A pallet stop has a sliding rod with one flat side. This ring sets which way the flat faces and keeps the rod from turning.

Requirements, with the ring's outer face as datum:
- Sits flush in a round recess, 36 mm across and 6 mm deep, and turns there by hand to any angle.
- The rod slides through it: 25 mm across, flat 10 mm from the axis, the flat's edges rounded R2. A bush behind the ring guides the rod; the ring must not.
- Two radial M4 x 4 set screws, a quarter turn apart and 3 mm behind the datum, come through the 44 mm nose. Tightened, they must lie below its surface, lock the ring and keep it from falling out.
- Twist from an off-centre pallet: 7.4 N m.
- Light dust, -20 to +70 °C; 3,000 a year.

The twist reaches the ring as a line load of over 1 kN where the rod's flat meets the hole, and screw points press on its rim. Steel dents less there than aluminium, so the ring is C45, turned from bar, with the D-hole milled and the whole zinc plated.

The rim is 35.9 mm, free to turn in the recess. A groove 4.1 mm wide and 34 mm across its floor takes the screw points. They press on the floor to lock the ring, and the groove's sides keep it in. The screws then end 1 mm below the nose's surface.

The hole is 26 mm with its flat at 10.3 mm: 0.5 mm clear of the round rod and 0.3 mm of the flat, so side load stays on the bush. That play lets the rod turn about 2.6 degrees each way. The R2.5 corners clear the rod's rounded edges.

The groove is at mid-thickness, so the ring fits either way round.

The model, in OpenSCAD:

```openscad
// Guide ring.

$fn = 96;

EDGE = 0.3;  // broken edges
SEAT_PLAY = 0.1;  // between ring and recess, on the diameter; the zinc takes a little of it
RECESS_D = 36;
RING_D = RECESS_D - SEAT_PLAY;
RING_HOLE_D = 26;
RING_FLAT = 10.3;
RING_CORNER_R = 2.5;
RING_SCREW_Z = 3;
RING_T = 2 * RING_SCREW_Z;
RING_GROOVE_D = 34;
RING_GROOVE_W = 4.1;
RING_GROOVE_Z = RING_SCREW_Z - RING_GROOVE_W / 2;

eps = 0.01;


// A turned outline from [diameter, z] corners, to be revolved about z.
module half_section(corners) {
    polygon([for (c = corners) [c[0] / 2, c[1]]]);
}

// The section of a plain ring or groove.
module band(inner_d, outer_d, z, width) {
    half_section([[inner_d, z], [outer_d, z], [outer_d, z + width], [inner_d, z + width]]);
}

module blank() {
    half_section([[0, 0], [RING_D - 2 * EDGE, 0], [RING_D, EDGE],
                  [RING_D, RING_T - EDGE], [RING_D - 2 * EDGE, RING_T], [0, RING_T]]);
}

module groove() {
    band(RING_GROOVE_D, RECESS_D, RING_GROOVE_Z, RING_GROOVE_W);
}

module d_hole() {
    offset(r = RING_CORNER_R) offset(delta = -RING_CORNER_R)
        difference() {
            circle(d = RING_HOLE_D);
            translate([-RING_HOLE_D / 2 - eps, RING_FLAT])
                square(RING_HOLE_D + 2 * eps);
        }
}

// Breaks the edge of the hole in the face at z = 0.
module hole_chamfer() {
    hull() {
        translate([0, 0, -eps])
            linear_extrude(eps) offset(delta = EDGE) d_hole();
        linear_extrude(EDGE) d_hole();
    }
}

module ring() {
    difference() {
        rotate_extrude() blank();
        rotate_extrude() groove();
        translate([0, 0, -eps])
            linear_extrude(RING_T + 2 * eps) d_hole();
        hole_chamfer();
        translate([0, 0, RING_T]) mirror([0, 0, 1]) hole_chamfer();
    }
}

ring();
```
